A hexacopter arm, a 44 mm carbon tube, is held at its root by two split clamps 72 mm apart, and this is the upper half of one clamp. Measured from the tube's axis, the upper deck lies 38 mm above. The lower half stops 0.5 mm below the axis, and a 1 mm gap must remain for pinching. Deck and lower half both have 4.5 mm holes 32 mm to each side. Two upright carbon webs, 2 mm thick and 26.5 mm to each side, tie this half to its twin through tenons 22 mm high and 3.5 mm long, centred 19.25 mm up. A hard landing lifts the tube against it with 894 N and drags the deck along the arm with 373 N per clamp. Mass counts. We need 24 a year.

The half must squeeze a thin tube evenly, carry the deck and stay light, so I mill it from 6061 flat bar and anodise it. It is 76 mm wide and 10 mm thick, with a 44.05 mm bore that closes on the tube with little bending.

Tapped M4 holes at ±32 mm enter from the split and, separately, from the top. The clamp can then be drawn shut from below before the deck goes on, and the deck can come off without loosening the arm. Two screws at about 1.5 kN each hold 3 kN, against the 894 N lift. Each thread is 11 mm deep.

Pockets 4 mm deep in both faces leave a 2 mm web, with 2 mm walls and an 8 mm rib over the crown. The 2.1 mm pocket corners suit a 4 mm cutter. On the face toward the twin, two mortises 2.2 mm wide and 4 mm deep take the tenons, with room for adhesive.

CAD program (CadQuery, mm):

```python
"""Root clamp upper. Drawn down by screws from under the lower deck. The upper deck goes on afterwards, by screws of its own, and rests on these upper halves alone."""

import math
import cadquery as cq

CLEAR = {2: 2.4, 3: 3.4, 4: 4.5}  # clearance holes
PITCH = {2: 0.4, 3: 0.5, 4: 0.7}
SLOT = 2.2
LEAD_IN = 0.5
POINT = math.tan(math.radians(20))  # height of a drill's point, per mm of radius
CLAMP_T, CLAMP_BORE, PINCH = 10, 44.1, 1
CLAMP_WALL, POCKET_DEPTH, POCKET_R = 2, 4, 2.1  # corner pockets in both faces
CLAMP_THREAD, CLAMP_DRILL = 11, 14
CLAMP_RIB = 8
ROOT_W = 76
ROOT_H = 38
ROOT_BOLT = 32
ROOT_BORE = 44.05
WEB_Y = 26.5
WEB_TENON = 22
WEB_Z = (ROOT_H + PINCH / 2) / 2
SIDES = (-1, 1)


def tapped_hole(size, thread, drill):
    """A blind tapped hole that runs down from z = 0."""
    core = (size - PITCH[size]) / 2
    return (
        cq.Workplane("XZ")
        .polyline([(0, 0), (size / 2, 0), (size / 2, -thread), (core, -thread), (core, -drill), (0, -drill - core * POINT)])
        .close()
        .revolve(360, (0, 0, 0), (0, 1, 0))
    )


def clamp_pockets(x, reach, depth):
    """A pair of corner pockets, from the face at x. The profile runs through the centres of the corner radii."""
    r = CLAMP_BORE / 2 + CLAMP_WALL + POCKET_R
    y0 = CLAMP_RIB / 2 + POCKET_R
    y1 = reach - CLAMP_WALL - POCKET_R
    top = ROOT_H - CLAMP_WALL - POCKET_R
    a0, a1 = math.acos(y0 / r), math.acos(y1 / r)
    mid = (a0 + a1) / 2
    return (
        cq.Workplane("YZ", origin=(x, 0, 0))
        .moveTo(y1, r * math.sin(a1))
        .lineTo(y1, top)
        .lineTo(y0, top)
        .lineTo(y0, r * math.sin(a0))
        .threePointArc((r * math.cos(mid), r * math.sin(mid)), (y1, r * math.sin(a1)))
        .close()
        .offset2D(POCKET_R, "arc")
        .extrude(depth)
        .mirror("XZ", union=True)
    )


THREAD_M4 = tapped_hole(4, CLAMP_THREAD, CLAMP_DRILL)

# A clamp half seen along the arm, about the tube's axis.
half = (
    cq.Workplane("YZ")
    .center(0, WEB_Z)
    .rect(ROOT_W, ROOT_H - PINCH / 2)
    .extrude(CLAMP_T / 2, both=True)
    .cut(cq.Workplane("YZ").circle(ROOT_BORE / 2).extrude(CLAMP_T, both=True))
    .edges("%CIRCLE")
    .chamfer(LEAD_IN)
)

half = half.cut(clamp_pockets(-CLAMP_T / 2, WEB_Y - SLOT / 2, POCKET_DEPTH))
half = half.cut(clamp_pockets(CLAMP_T / 2, ROOT_BOLT - CLEAR[4] / 2, -POCKET_DEPTH))

web_mortises = (
    cq.Workplane("YZ", origin=(-CLAMP_T / 2, 0, 0))
    .pushPoints([(s * WEB_Y, WEB_Z) for s in SIDES])
    .slot2D(WEB_TENON + SLOT, SLOT, 90)
    .extrude(POCKET_DEPTH)
)
half = half.cut(web_mortises)

for s in SIDES:
    half = half.cut(THREAD_M4.translate((0, s * ROOT_BOLT, ROOT_H)))
    half = half.cut(THREAD_M4.rotate((0, 0, 0), (1, 0, 0), 180).translate((0, s * ROOT_BOLT, PINCH / 2)))

result = half
```
